The sun passes 5 Nm of peak torque at up to 2,826 rpm from a rotor shaft to three planet wheels in a robot joint, and must share the load evenly among them; 1,200 a year run in grease. Measured forward from the front end of the shaft's internal spline, the spline runs 10.1 mm rearward, is cut for 18 teeth of module 0.6, 20°, shift +0.25, and is 10.1 mm across its tips and 11.7 mm across its roots, while the shaft's bore in front of it is 12.8 mm. The wheels, 63 teeth with shift −0.25, run 24.3 mm off the axis from 9.3 to 13.3 mm; a 9.5 mm spacer stands at 14 mm, a 6.35 mm tube passes through the middle, and the gear must withdraw forward through a 13.5 mm hole.

The centre distance gives 2 × 24.3/0.6 − 63 = 18 teeth, the same as the spline. One hobbing pass can cut gear and coupling together, over the whole 19.7 mm.

The rear 6 mm is turned down to 11.5 mm to enter the 11.7 mm spline. The teeth are 0.04 mm thinner than the spline's gaps, so the gear can swing 0.04/6 × 14.3 = 0.1 mm at the wheels. It needs no bearing and finds the middle of the three. Each mesh then carries 5/0.0054/3 = 309 N.

The full teeth, 12.3 mm across, can't enter the spline and so stop the gear there. Its front end at 13.7 mm leaves 0.3 mm of float to the spacer and still passes out through the 13.5 mm hole.

The 6.8 mm bore clears the tube by 0.2 mm and leaves a 1.4 mm rim under the roots. 16MnCr5 is case-hardened 0.15 mm deep, which suits teeth this small.

CAD program (CadQuery, mm):

```python
"""Sun gear. z runs forward along the axis, and the front end of the shaft's spline is at z = 20."""

import math
import cadquery as cq

LEAD = 0.3  # lead-in chamfer of bores, spigots and holes
LENGTH = 53
MODULE, PRESSURE_ANGLE, THINNING = 0.6, 20, 0.04
SUN_TEETH = 18
SUN_SHIFT = 0.25  # thickens the hollow sun's rim; the wheel is shifted back as much
SUN_TIP = MODULE * (SUN_TEETH + 2 + 2 * SUN_SHIFT)
SUN_BORE, SUN_START, SUN_SPLINE_TIP, SUN_STEP, SUN_END = 6.8, 14, 11.5, 20, 33.7


def polar(radius, angle):
    return radius * math.cos(math.radians(angle)), radius * math.sin(math.radians(angle))


def gear_outline(teeth, shift=0.0, thinning=THINNING, addendum=1.1):
    """Involute teeth with round roots, one of them on +x; the blank's diameter trims the tips."""
    alpha, pitch = math.radians(PRESSURE_ANGLE), MODULE * teeth / 2
    base, root, tip = pitch * math.cos(alpha), pitch + MODULE * (shift - 1.25), pitch + MODULE * (shift + addendum)
    foot = max(base, root + 0.25 * MODULE)
    thickness = MODULE * (math.pi / 2 + 2 * shift * math.tan(alpha)) - thinning
    involute = lambda angle: math.tan(angle) - angle
    half = lambda r: math.degrees(thickness / 2 / pitch + involute(alpha) - involute(math.acos(base / r)))
    flank = [(r, half(r)) for r in (foot, 0.6 * foot + 0.4 * tip, tip)]
    step = 360 / teeth
    gear = cq.Workplane("XY").moveTo(*polar(foot, -flank[0][1]))
    for k in range(teeth):
        middle = k * step
        rising = [polar(r, middle - a) for r, a in flank]
        falling = [polar(r, middle + a) for r, a in flank[::-1]]
        gear = (
            gear.threePointArc(rising[1], rising[2])
            .threePointArc(polar(tip, middle), falling[0])
            .threePointArc(falling[1], falling[2])
            .threePointArc(polar(root, middle + step / 2), polar(foot, middle + step - flank[0][1]))
        )
    return gear.close()


blank = (
    cq.Workplane("XY", origin=(0, 0, SUN_START))
    .circle(SUN_SPLINE_TIP / 2)
    .extrude(SUN_STEP - SUN_START)
    .faces(">Z")
    .workplane()
    .circle(SUN_TIP / 2)
    .extrude(SUN_END - SUN_STEP)
    .faces(">Z")
    .workplane()
    .hole(SUN_BORE)
    .faces("<Z or >Z")
    .edges()
    .chamfer(LEAD)
)
sun = blank.intersect(gear_outline(SUN_TEETH, SUN_SHIFT).extrude(LENGTH))

result = sun
```
